- Job: closes the gear room of a small servo, holds its upper bearing and pin ends, and carries the servo in its frame.
- Datum: centre of the servo's base, z up, mm. This part starts at the seam, z = 16.6, outline 15 x 36.
- Below: a deck with locating lips 1 high, 13.25 x 34.25 over their outer faces.
- Gears: up to 12.9 across, on the centreline, topping out at z = 26.05, with 0.15 of end float wanted.
- Bearing 6 x 10 x 2.5 at y = 5.5, underside at z = 26.2, outer ring standing still, 0.05 float above.
- Pins, 1.99 at y = -2.7 and 1.49 at y = -9.75, end at z = 28.1. Their pitch may err by a few hundredths.
- Output shaft, 6 across, passes out; the horn needs it free above z = 30.1.
- Frame: face at z = 19.6, opening 37.5 x 15.5; holes of 4.2 on 7.5 x 42.5, each with a 2.5 slot to the end.
- Four M1.6 screws on 11.8 x 32.8 come from below, to z = 20.9.
- Stall torque 0.83 N m. Yearly need: 3,000.

The bearing seat and pin holes must line up with the deck, so they're milled from the seam side in the same set-up as the seam face. 6061-T6 allows walls of 0.85 mm, which leave 13.3 mm for the 12.9 mm gears.

The bearing seat is 10.02 mm, a sliding fit for the standing ring. With its float and relief it reaches z = 28.95, which would leave only 0.25 mm of a roof at 29.2. A boss 0.5 mm high makes that 0.75 mm and still leaves the horn its room.

Around the bearing and pins the roof stays thick, as a ring and a rib 3.4 mm wide. Elsewhere pockets take it down to 0.9 mm to save weight. The middle pin's hole is 2.00 mm. The outer one is 1.53 mm, whose 0.04 mm of play takes up the pitch error.

The flange is 2 mm thick and as wide as the case. Threads 5 mm deep give the screws about 4.3 mm of hold.

The model, in FreeCAD:

```python
"""Top case."""

import math
import FreeCAD as App
import Part
from FreeCAD import Vector

WIDTH, LENGTH, HEIGHT = 15, 36, 29.2
DECK = 16.6
CORNER_R = 1
TOP_CHAMFER = 0.6
EDGE_BREAK = 0.1
BOSS_D, BOSS_TOP, SHAFT_HOLE_D = 10.5, 29.7, 6.2
TAB_SPAN, TAB_UNDER, TAB_T, TAB_ROOT_R = 48.5, 19.6, 2, 0.2
MOUNT_PITCH, MOUNT_D, MOUNT_SLOT = (7.5, 42.5), 4.2, 2.5  # on a frame with a cut-out of 37.5 x 15.5, entered tilted, lead first
SCREW_PITCH = (11.8, 32.8)
WALL, SCREW_LAND, POCKET_R = 0.85, 1.7, 1.6
LEAD_IN = 0.15
SEAT_LEAD_IN = 0.3
ROOF_T = 0.9
RIB_W = 3.4
SEAT_RING_D = 11.8
SCREW_D = 1.6
SCREW_CORE = 1.25
CASE_THREAD_L = 5
CASE_DRILL_L = 6.2
MODULE, LAST_MODULE = 0.3, 0.4  # the three fast stages take the finest hob
WHEEL_Z = {1: 42, 2: 36, 3: 38}
PINION_Z = {1: 11, 2: 9, 3: 10}
OUTPUT_Z = 31
OUTPUT_Y = 5.5
MIDDLE_Y = OUTPUT_Y - LAST_MODULE * (OUTPUT_Z + PINION_Z[3]) / 2
OUTER_Y = MIDDLE_Y - MODULE * (WHEEL_Z[3] + PINION_Z[2]) / 2
CEILING = 26.2
MIDDLE_BORE = 2
OUTER_BORE = 1.5
PIN_PLAY = 0.01
PIN_TOP = 28.25
OUTER_TOP_PLAY = 0.04
OUTER_PIN_D = OUTER_BORE - PIN_PLAY
UPPER_BEARING = (6, 10, 2.5)
UPPER_RELIEF_D = 9
RELIEF = 0.2
SLIDE_FIT = 0.02
OUTPUT_FLOAT = 0.05
UPPER_SEAT_D = UPPER_BEARING[1] + SLIDE_FIT
CASE_SCREWS = [(sx * SCREW_PITCH[0] / 2, sy * SCREW_PITCH[1] / 2) for sy in (-1, 1) for sx in (-1, 1)]
PIN_HOLES = [(MIDDLE_Y, MIDDLE_BORE), (OUTER_Y, OUTER_PIN_D + OUTER_TOP_PLAY)]
UPPER_SEAT_TOP = CEILING + UPPER_BEARING[2] + OUTPUT_FLOAT


def prism(outline, z, height):
    """Extrude a closed outline of points (x, y) and arcs (centre, radius, start, end), joined by lines."""
    stops = []
    for step in outline:
        if len(step) == 2:
            stops.append([Vector(step[0], step[1], z)])
        else:
            (x, y), radius, start, end = step
            angles = [math.radians(a) for a in (start, (start + end) / 2, end)]
            stops.append([Vector(x + radius * math.cos(a), y + radius * math.sin(a), z) for a in angles])
    edges = []
    for before, stop in zip(stops[-1:] + stops[:-1], stops):
        if before[-1].distanceToPoint(stop[0]) > 1e-6:
            edges.append(Part.LineSegment(before[-1], stop[0]).toShape())
        if len(stop) == 3:
            edges.append(Part.Arc(*stop).toShape())
    return Part.Face(Part.Wire(edges)).extrude(Vector(0, 0, height))


def rim(part, z, diameter):
    """The round edges of that diameter at that height."""
    return [e for e in part.Edges if isinstance(e.Curve, Part.Circle)
            and abs(e.Curve.Radius - diameter / 2) < 1e-4 and abs(e.Curve.Center.z - z) < 1e-4]


def edges_at(part, z):
    return [e for e in part.Edges if abs(e.BoundBox.ZMin - z) < 1e-3 and abs(e.BoundBox.ZMax - z) < 1e-3]


def room_corners(inset):
    """The octagon inside the walls and the four screw lands."""
    x, y = WIDTH / 2 - WALL - inset, LENGTH / 2 - WALL - inset
    diagonal = sum(SCREW_PITCH) / 2 - (SCREW_LAND + inset) * math.sqrt(2)
    half = [(x, x - diagonal), (x, diagonal - x), (diagonal - y, y), (y - diagonal, y)]
    return half + [(-px, -py) for px, py in half]


def rounded_corners(inset):
    """The arcs in the corners of the octagon."""
    return [(centre, POCKET_R, 45 * i - 45, 45 * i) for i, centre in enumerate(room_corners(inset + POCKET_R))]


def rounded_rectangle(width, length, radius):
    x, y = width / 2 - radius, length / 2 - radius
    return [((x, y), radius, 0, 90), ((-x, y), radius, 90, 180),
            ((-x, -y), radius, 180, 270), ((x, -y), radius, 270, 360)]


def tab_outline():
    corners = rounded_rectangle(WIDTH, TAB_SPAN, CORNER_R)
    x, y = MOUNT_PITCH[0] / 2, MOUNT_PITCH[1] / 2
    mouth = math.degrees(math.acos(MOUNT_SLOT / MOUNT_D))
    outline = []
    for side, turn in ((1, 0), (-1, 180)):
        outline.append(corners[0 if side == 1 else 2])
        for px in (side * x, -side * x):
            outline += [
                (px + side * MOUNT_SLOT / 2, side * TAB_SPAN / 2),
                ((px, side * y), MOUNT_D / 2, turn + mouth, turn - 180 - mouth),
                (px - side * MOUNT_SLOT / 2, side * TAB_SPAN / 2),
            ]
        outline.append(corners[1 if side == 1 else 3])
    return outline


def roof_pockets():
    """What is milled out of the roof round the bearing's ring and the rib that holds the pins."""
    corners = rounded_corners(EDGE_BREAK)
    ring, ring_r = (0, OUTPUT_Y), SEAT_RING_D / 2
    reach = ring_r + POCKET_R
    # Centres of the arcs between ring and wall, and between ring and rib
    wall_x = WIDTH / 2 - WALL - EDGE_BREAK - POCKET_R
    rib_x = RIB_W / 2 + POCKET_R
    wall_dy = math.sqrt(reach ** 2 - wall_x ** 2)
    rib_y = OUTPUT_Y - math.sqrt(reach ** 2 - rib_x ** 2)
    a = math.degrees(math.acos(wall_x / reach))
    b = math.degrees(math.acos(rib_x / reach))
    upper = [((wall_x, OUTPUT_Y + wall_dy), POCKET_R, 180 + a, 360)] + corners[1:5] + [
        ((-wall_x, OUTPUT_Y + wall_dy), POCKET_R, 180, 360 - a),
        (ring, ring_r, 180 - a, a),
    ]
    lower = [
        corners[0],
        ((wall_x, OUTPUT_Y - wall_dy), POCKET_R, 0, 180 - a),
        (ring, ring_r, -a, -b),
        ((rib_x, rib_y), POCKET_R, 180 - b, 180),
        ((0, OUTER_Y), RIB_W / 2, 0, -180),
        ((-rib_x, rib_y), POCKET_R, 0, b),
        (ring, ring_r, b - 180, a - 180),
        ((-wall_x, OUTPUT_Y - wall_dy), POCKET_R, a, 180),
    ] + corners[5:]
    return [upper, lower]


def cylinder(x, y, z, diameter, height):
    return Part.makeCylinder(diameter / 2, height, Vector(x, y, z))


def lead_in(y, diameter, size):
    return Part.makeCone(diameter / 2 + size, diameter / 2, size, Vector(0, y, CEILING))


tab_top = TAB_UNDER + TAB_T
flange = prism(tab_outline(), TAB_UNDER, TAB_T)
flange = flange.makeChamfer(EDGE_BREAK, edges_at(flange, TAB_UNDER) + edges_at(flange, tab_top))

case = prism(rounded_rectangle(WIDTH, LENGTH, CORNER_R), DECK, HEIGHT - DECK)
case = case.makeChamfer(TOP_CHAMFER, edges_at(case, HEIGHT))
case = case.makeChamfer(EDGE_BREAK, edges_at(case, DECK))
case = case.fuse(flange).removeSplitter()

# Blends at the roots of the tabs
blend_x = WIDTH / 2 - CORNER_R
blend_y = LENGTH / 2 + TAB_ROOT_R
blend = Part.makeBox(2 * blend_x, 2 * blend_y, TAB_ROOT_R, Vector(-blend_x, -blend_y, tab_top))
for side in (-1, 1):
    blend = blend.cut(Part.makeCylinder(
        TAB_ROOT_R, 2 * blend_x, Vector(-blend_x, side * blend_y, tab_top + TAB_ROOT_R), Vector(1, 0, 0)))
case = case.fuse(blend).removeSplitter()
case = case.fuse(cylinder(0, OUTPUT_Y, HEIGHT, BOSS_D, BOSS_TOP - HEIGHT)).removeSplitter()

# Gear room and roof pockets
case = case.cut(prism(rounded_corners(0), DECK, CEILING - DECK))
for pocket in roof_pockets():
    case = case.cut(prism(pocket, CEILING, HEIGHT - ROOF_T - CEILING))

# Bearing seat, relieved for the inner ring
for tool in (
    cylinder(0, OUTPUT_Y, CEILING, UPPER_SEAT_D, UPPER_SEAT_TOP - CEILING),
    cylinder(0, OUTPUT_Y, CEILING, UPPER_RELIEF_D, UPPER_SEAT_TOP + RELIEF - CEILING),
    cylinder(0, OUTPUT_Y, CEILING, SHAFT_HOLE_D, BOSS_TOP - CEILING),
    lead_in(OUTPUT_Y, UPPER_SEAT_D, SEAT_LEAD_IN),
):
    case = case.cut(tool)
case = case.removeSplitter()
case = case.makeChamfer(EDGE_BREAK, rim(case, BOSS_TOP, BOSS_D) + rim(case, BOSS_TOP, SHAFT_HOLE_D))

# Pin holes and screw holes
for y, diameter in PIN_HOLES:
    case = case.cut(cylinder(0, y, CEILING, diameter, PIN_TOP - CEILING))
    case = case.cut(lead_in(y, diameter, LEAD_IN))
for x, y in CASE_SCREWS:
    case = case.cut(cylinder(x, y, DECK, SCREW_D, CASE_THREAD_L))
    case = case.cut(cylinder(x, y, DECK, SCREW_CORE, CASE_DRILL_L))

result = case.removeSplitter()
Part.show(result)
```
